Where a servo's cable leaves the case, it must not be bent sharply or pulled off its solder joints. This part protects it there.

- Cable: three wires of 1.2 mm side by side, 3.6 x 1.2 mm, threaded through before soldering.
- Case wall: 1.35 mm thick, with a notch 5.2 mm wide, open at the top. The notch's floor is 1.25 mm below the cable's axis.
- A tongue on the upper case part closes the notch to a height of 2.1 mm.
- It must stay put when the cable is pulled or pushed.
- Outside, it may reach 7.2 mm from the wall, and not below the case's underside, 2.55 mm under the cable's axis.
- Vibration and repeated bending by hand; 50,000 a year.

The grip has to come from the case closing, so the part is soft: TPE, moulded, with a blade that forms the cable's way.

Its neck is 5.2 x 2.5 mm. The tongue leaves only 2.1 mm, so closing the case squeezes the neck by 0.4 mm onto the cable. A collar of 7 x 4.1 mm outside and a flange 7 mm wide inside are both wider than the notch, and hold the part against pull and push. The neck is 1.45 mm long, 0.1 mm more than the wall.

Outside, the nose tapers from 5.8 x 3.1 to 5 x 2.4 mm and ends 6.6 mm from the wall. It gets more flexible toward its tip, which spreads the bend over its length. The cable's way is 0.16 mm larger at the inner end, for threading, and closes to the cable's own size at the tip.

CAD program (build123d, mm):

```python
"""Strain relief. Along x, from the collar's face on the case."""

from build123d import *

WIRE_D = 1.2
COLLAR_L, COLLAR_W, COLLAR_H, RELIEF_L = 1.4, 7, 4.1, 6.6
NOSE_ROOT, NOSE_TIP = (5.8, 3.1), (5, 2.4)
NECK_W = 5.2
NECK_H = 2.5
NECK_L = 1.45
FLANGE_L = 1


def lead_way():
    """The way of the flat lead through the strain relief."""
    with BuildPart() as way:
        for x, play in ((-NECK_L - FLANGE_L, 0.16), (RELIEF_L, 0)):
            with BuildSketch(Plane.YZ.offset(x)):
                SlotOverall(3 * WIRE_D + play, WIRE_D + play)
        loft(ruled=True)
    return way.part


def relief_nose():
    with BuildPart() as nose:
        for x, size in ((COLLAR_L, NOSE_ROOT), (RELIEF_L, NOSE_TIP)):
            with BuildSketch(Plane.YZ.offset(x)):
                RectangleRounded(*size, 0.5)
        loft(ruled=True)
        fillet(nose.edges().group_by(Axis.X)[-1], 0.3)
    return nose.part


with BuildPart() as relief:
    with BuildSketch(Plane.YZ):
        RectangleRounded(COLLAR_W, COLLAR_H, 0.6)
    extrude(amount=COLLAR_L)
    fillet(relief.edges().group_by(Axis.X)[-1], 0.35)
    add(relief_nose())
    # Neck in the case wall and flange behind it
    with BuildSketch(Plane.YZ):
        RectangleRounded(NECK_W, NECK_H, 0.2)
    extrude(amount=-NECK_L)
    with BuildSketch(Plane.YZ.offset(-NECK_L)):
        RectangleRounded(COLLAR_W, NECK_H, 0.6)
    extrude(amount=-FLANGE_L)
    add(lead_way(), mode=Mode.SUBTRACT)

result = relief.part
```
